Design the carrier for the switchgear of a battery-powered farm robot. It lies on two level rails, 20 mm wide, whose centres are 130 mm either side of the middle.

Datum: the middle of the bay, x across, y to the rear.
- Room: 280 mm across and 320 mm along, between posts.
- M4 threads in the rails at x ±130, y ±130.
- A 20 x 20 mm upright stands on each rail at y -10.
- Ten boxed units, 1.5 kg in all, each have two M3 threads in the base, spaced along y. Middle (x, y) and spacing: (69, 25) 90; (90, 123) 40; (-90, -20) 44; (-26, 10) 60; (-60, 115) 40; (42, 123) 34; (5, -115) and (-50, -115) 48; (58, -107) and (98, -107) 40.
- The units are screwed on at the bench, and the whole is then lowered in.
- Damp air. Two a year.

Ten light boxes on two rails need only a flat plate. I take 2 mm 5052 aluminium, laser cut and left bare, since the alloy stands damp. The 1.5 kg, spread over the 240 mm between the rails, bends a 310 mm wide plate by about 0.2 mm, so folded edges would add work for nothing.

The plate is 280 x 310 mm, which leaves 5 mm to the posts at each end. The two uprights stand where its edges must lie, so each edge has a notch cut for a 21 mm square. That is 0.5 mm of play round the profile, and the loaded plate can be lowered past both.

All holes are cut in the same pass: four of 4.5 mm for the rails and twenty of 3.4 mm for the units, whose screws come up from below.

The model, in build123d:

```python
"""Shelf. It is notched for the two mullions."""

from collections import namedtuple
from build123d import *

UP = (0, 0, 1)
DOWN = (0, 0, -1)
SIDES = (-1, 1)
SHEET = 2  # panels, trays and brackets
HALF_WIDTH = 140
PROFILE = 20
RAIL_X = HALF_WIDTH - PROFILE / 2
POSTS_Y = (-110, 70, 270, 610)  # places along the cart
MULLIONS_Y = (-45, 430)
MULLION_PLAY = 0.5
BAY_Y = (POSTS_Y[2] + POSTS_Y[3]) / 2
SHELF_L, SHELF_SCREWS_Y = 310, 130
Case = namedtuple("Case", "size at pitch terminals")  # a bought box: its sizes, its middle on the shelf, its two base screws apart along y, and how many terminals it has
CONVERTER, SERVO_SUPPLY = Case((98, 129, 38), (69, 25), 90, 5), Case((51, 62, 28), (90, 123), 40, 4)
CONTACTOR, SAFETY_RELAY, RECEIVER = Case((45, 60, 62), (-90, -20), 44, 4), Case((68, 80, 75), (-26, 10), 60, 10), Case((50, 70, 28), (-60, 115), 40, 2)
FUSE_BLOCK = Case((28, 50, 26), (42, 123), 34, 2)  # the charger's fuse
BATTERY_RAIL, DRIVE_RAIL = DISTRIBUTORS = [Case((44, 62, 22), (x, -115), 48, 5) for x in (5, -50)]  # a fuse box for each rail
CONNECTORS = [Case((35, 81, 16), (x, -107), 40, 2) for x in (58, 98)]
GLAND_THREAD = 16
FINE_PITCH = {GLAND_THREAD: 1.5}
PITCH = {2: 0.4, 3: 0.5, 4: 0.7, 5: 0.8, 6: 1, 8: 1.25, 12: 1.75, **FINE_PITCH}
CLEARANCE = {2: 2.4, 3: 3.4, 4: 4.5, 5: 5.5, 6: 6.6, 8: 9}
COUNTERBORE = {3: 6, 4: 8, 5: 10}
FLAT_HEAD = {3: (6.72, 2), 5: (11.2, 3)}  # across, key
Holes = namedtuple("Holes", "kind d depth along points screw blind sink", defaults=(None, False, 0))
FROM_TOP = (Align.CENTER, Align.CENTER, Align.MAX)
CUT = Mode.SUBTRACT


def clear(screw, depth, along, points):
    return Holes("plain", CLEARANCE[screw], depth, along, points, screw)


def pilot_of(holes):
    """Size and full-diameter depth of the drill that goes ahead of a tap or reamer."""
    if holes.kind == "tapped":
        return round(holes.d - PITCH[holes.d], 2), holes.depth + 3 * PITCH[holes.d] * holes.blind
    if holes.kind == "reamed":
        return round(holes.d - 0.2, 1), holes.depth + 0.6 * holes.blind
    return holes.d, holes.depth


def at(origin=(0, 0, 0), z=UP, x=None):
    return Plane(origin, x_dir=x, z_dir=z).location


def drill(table):
    """Cuts a table of holes into the part that is being built."""
    for holes in table.values():
        with Locations(*[at(point, -Vector(holes.along)) for point in holes.points]):
            Cylinder(holes.d / 2, holes.depth, align=FROM_TOP, mode=CUT)
            if holes.kind == "counterbored":
                Cylinder(COUNTERBORE[holes.screw] / 2, holes.sink, align=FROM_TOP, mode=CUT)
            elif holes.kind == "countersunk":
                head = FLAT_HEAD[holes.screw][0] / 2
                Cone(0, head, head, align=FROM_TOP, mode=CUT)
            elif holes.kind == "bored":
                Cone(holes.d / 2, holes.d / 2 + 0.3, 0.3, align=FROM_TOP, mode=CUT)
            elif holes.blind:
                d, depth = pilot_of(holes)
                Cylinder(d / 2, depth, align=FROM_TOP, mode=CUT)
                with Locations((0, 0, -depth)):
                    Cone(0, d / 2, 0.3 * d, align=FROM_TOP, mode=CUT)


def outline(points, radius=0, plane=Plane.XY):
    """A closed sketch through points, with rounded corners."""
    area = sum(a[0] * b[1] - b[0] * a[1] for a, b in zip(points, [*points[1:], points[0]]))
    with BuildSketch(plane) as sketch:
        Polygon(*(points if area > 0 else points[::-1]), align=None)
        if radius:
            fillet(sketch.vertices(), radius)
    return sketch.sketch


def panel(us, vs, radius=2, plane=Plane.XY):
    (u0, u1), (v0, v1) = [v if isinstance(v, tuple) else (-v / 2, v / 2) for v in (us, vs)]
    return outline([(u0, v0), (u1, v0), (u1, v1), (u0, v1)], radius, plane)


def on_rails(ys, z=SHEET):
    """M4 screws down into slot nuts in the two side rails."""
    return clear(4, z, DOWN, [(s * RAIL_X, y, z) for s in SIDES for y in ys])


def case_screws(*cases):
    return clear(3, SHEET, UP, [(case.at[0], case.at[1] + s * case.pitch / 2, 0) for case in cases for s in SIDES])


SHELF_HOLES = dict(rails=on_rails([-SHELF_SCREWS_Y, SHELF_SCREWS_Y]), cases=case_screws(CONVERTER, SERVO_SUPPLY, CONTACTOR, SAFETY_RELAY, RECEIVER, FUSE_BLOCK, *DISTRIBUTORS, *CONNECTORS))

with BuildPart() as shelf:
    with BuildSketch():
        add(panel(2 * HALF_WIDTH, SHELF_L))
        with Locations(*[(s * RAIL_X, MULLIONS_Y[1] - BAY_Y) for s in SIDES]):
            Rectangle(PROFILE + 2 * MULLION_PLAY, PROFILE + 2 * MULLION_PLAY, mode=CUT)
    extrude(amount=SHEET)
    drill(SHELF_HOLES)

result = shelf.part
```
